A cast gearbox that steers with its wheel needs a top that closes it and hangs it from a flat steering gear, against 12.5 kN of wheel load and 3.4 kN m from braking. From the steering axis, with x towards the layshaft, the case has M10 threads at (−44, ±36), (42, ±84) and (162, ±86) mm and 8 mm dowels at (12, ±68), in a rim of 256 × 204 mm. The layshaft at x = 105 has a 52 × 16.25 mm bearing with a 0.5 mm shim, and its end screw stands 22.4 mm above the joint; the steering gear, 294 mm across, lies flat on top with a 74 mm spigot and six M10 screws on a 98 mm circle, and the motor's 62 mm pinion goes down through the middle on its 32 mm shaft. Sixty a year; the gearbox also needs a breather.

Both neighbours are flat, so this is a plate and not a second casting: S355, flame-cut to the rim's outline, ground flat and bored.

The pocket for the layshaft sets the thickness of 36 mm. It has 16.75 mm for bearing and shim, then a 45 mm recess to 26 mm depth, which clears the end screw by 3.6 mm and leaves 10 mm of steel above. The case screws are sunk 16 mm, so their 10 mm heads stay under the steering gear.

Braking puts about 20 kN on the outermost of the six gear screws; their threads are 22 mm deep. The 74 mm hole centres the gear and passes the pinion. Dowel holes are 8.02 mm, a slip fit, and reamed in one set-up with the bearing seat to keep the shaft upright. The breather's hole lies at 168 mm, outside the gear.

CAD program (FreeCAD, mm):

```python
"""Upper case."""

import math
import FreeCAD as App
import Part
from FreeCAD import Vector

UP = Vector(0, 0, 1)
DOWN = -UP
SIDES = (1, -1)
PITCH = {3: 0.5, 4: 0.7, 5: 0.8, 6: 1, 8: 1.25, 10: 1.5, 12: 1.75, 16: 2, 24: 1.5}
PASS = {3: 3.4, 4: 4.5, 5: 5.5, 6: 6.6, 8: 9, 10: 11, 12: 13.5, 16: 17.5}
TIGHT = 0.02  # seats for bearing cups are bored so much under the cup's diameter
SPUR_M = 2
SPUR_PINION = 29
SPUR_WHEEL = 76
LAYSHAFT = SPUR_M * (SPUR_PINION + SPUR_WHEEL) / 2
PAN_TOP = 396
LID_TOP = 432
CASE_PLAN = [(-60, -52, 25), (40, -102, 25), (176, -102, 20), (196, 0, 150), (176, 102, 20), (40, 102, 25), (-60, 52, 25), (-63, 0, 150)]
CASE_BOLTS = [(x, s * y) for x, y in ((-44, 36), (42, 84), (162, 86)) for s in SIDES]
CASE_DOWELS = [(12, s * 68) for s in SIDES]
CASE_TOOLING = [(x, s * y) for x, y in ((-16, 58), (120, 92)) for s in SIDES]
CASE_SINK = (18, 16)
DOWEL_SLIP = 8.02
GEAR_PCD = 98
GEAR_PILOT = 74
BREATHER_X = 168


def circle_of(count, pcd, start=0):
    return [(pcd / 2 * math.cos(a), pcd / 2 * math.sin(a)) for a in (math.radians(start + 360 * k / count) for k in range(count))]


def shape(*corners):
    """A face through corners; the third number rounds that corner."""
    arcs = []
    for i, (x, y, radius) in enumerate(corners):
        corner = Vector(x, y, 0)
        before = (Vector(*corners[i - 1][:2]) - corner).normalize()
        after = (Vector(*corners[(i + 1) % len(corners)][:2]) - corner).normalize()
        half = before.getAngle(after) / 2
        inward = (before + after).normalize()
        setback = radius / math.tan(half)
        middle = corner + inward * (radius / math.sin(half) - radius)
        arcs.append((corner + before * setback, middle, corner + after * setback))
    edges = []
    for i, (start, middle, end) in enumerate(arcs):
        edges.append(Part.Arc(start, middle, end).toShape())
        edges.append(Part.LineSegment(end, arcs[(i + 1) % len(arcs)][0]).toShape())
    return Part.Face(Part.Wire(edges))


def bore(d, length, points, along=UP):
    return [Part.makeCylinder(d / 2, length, Vector(*p), along) for p in points]


def drilled(d, depth, points, along):
    """Blind holes that end in the drill's point."""
    tips = [Part.makeCone(d / 2, 0, 0.3 * d, Vector(*p) + along * depth, along) for p in points]
    return bore(d, depth, points, along) + tips


def tapped(d, depth, points, along):
    """Blind threads, drilled three pitches deeper."""
    return drilled(round(d - PITCH[d], 1), depth + 3 * PITCH[d], points, along) + bore(d, depth, points, along)


LAY_BEARING_OUTER, LAY_BEARING_WIDTH = 52, 16.25  # 30205, in the upper case
LAY_ROOM = (45, 26)
SHIM = 0.5
LAY_CUP_SEAT = LAY_BEARING_OUTER - TIGHT  # N7

high = LID_TOP - PAN_TOP
part = shape(*CASE_PLAN).extrude(UP * high)

cuts = bore(GEAR_PILOT, high, [(0, 0)])
cuts += bore(DOWEL_SLIP, high, CASE_DOWELS)
cuts += bore(PASS[6], high, CASE_TOOLING)
cuts += bore(12, high, [(BREATHER_X, 0)])
cuts += bore(LAY_CUP_SEAT, LAY_BEARING_WIDTH + SHIM, [(LAYSHAFT, 0, 0)])
cuts += bore(*LAY_ROOM, [(LAYSHAFT, 0, 0)])
cuts += bore(PASS[10], high, CASE_BOLTS)
cuts += bore(*CASE_SINK, [(*p, high) for p in CASE_BOLTS], DOWN)
cuts += tapped(10, 22, [(*p, high) for p in circle_of(6, GEAR_PCD)], DOWN)

result = part.cut(cuts).removeSplitter()
Part.show(result)
```
